On our drill feed the cylinder's barrel travels, and with it everything that guides rope, hose and rod. I need the member that ties these together. It runs inside a channel 146 mm wide. The drill's rope anchor travels in there too: it passes 46 mm to one side of the middle and reaches 10 mm below the member's top face, and its rope's fork passes 3 mm above that face.

Positions along the feed, from the hose reel's axis:
- 0: reel, on a post 60 mm wide and 103 mm long
- 220: rear rope sheave
- 550 and 2,300: pads on the barrel, each with two M16 threads at ±25
- 3,750: front rope sheave
- 4,440: rod guide, on a like post; both posts slide on rails

The sheaves turn on upright 30 mm pins. The front rope runs 12.5 mm above the member's top face and loads its sheave with up to 48 kN lengthwise. The rear sheave carries 20 kN and is raised by 25 mm, so its pin's 44 mm head comes to lie at the member's level. 120 a year; our saw takes 6 m.

Everything lies in one line, so a flat bar does it: 80 × 25 mm, 4,560 mm long, which is 60 mm past the outer axes at each end to carry the welded posts. It comes off the saw in one length, with 33 mm to the channel on each side, but only 6 mm to the rope anchor. A rolled flat may bow by 2.5 mm a metre, 11 mm here, so the bar must be straightened to 2 mm over its length, both ways, after welding.

The front rope presses the bar back, 25 mm above its middle: 48 × 25 = 1,200 N m. The railed guide takes part of that, so about 700 N m bends the bar behind the sheave's pin. With 50 mm of width left there, compression makes 38 MPa and bending 134 MPa. The free length buckles only near 100 kN, so bowing can at most double the bending, to 268 MPa. With the compression that is 306 MPa. S355 takes it, since it yields at 345 MPa in this thickness.

Four holes of 17.5 mm bolt the bar to the barrel's pads. The front sheave's pin has a 30 mm hole. The rear one is 46 mm, since that pin's head sinks into the bar.

It is painted after welding and straightening.

The model, in CadQuery:

```python
"""Feed bar. x runs along the feed, with the hose reel's axis at x = -4000; z = 0 is the bar's underside."""

import cadquery as cq

REEL_X = -4000
GUIDE_X = 440
FEED_BAR_BOLTS, FEED_SHEAVES = (-3450, -1700), (-3780, -250)
FEED_BAR_T = 25
CLEAR = {6: 6.6, 8: 9, 12: 13.5, 16: 17.5, 20: 22, 24: 26}


def make_feed_bar():
    # Rides on the cylinder's barrel, and carries both sheaves, the hose reel and the middle guide
    bar = (
        cq.Workplane("XY", origin=(REEL_X - 60, -40, 0))
        .box(GUIDE_X + 60 - (REEL_X - 60), 80, FEED_BAR_T, centered=False)
    )
    top = cq.Plane(origin=(0, 0, FEED_BAR_T))
    for x, d in zip(FEED_SHEAVES, (46, 30)):  # the raised sheave's pin has its head in the bar
        bar = bar.copyWorkplane(cq.Workplane(top)).pushPoints([(x, 0)]).hole(d)
    bolts = [(x + dx, 0) for x in FEED_BAR_BOLTS for dx in (-25, 25)]
    return bar.copyWorkplane(cq.Workplane(top)).pushPoints(bolts).hole(CLEAR[16])


result = make_feed_bar()
```
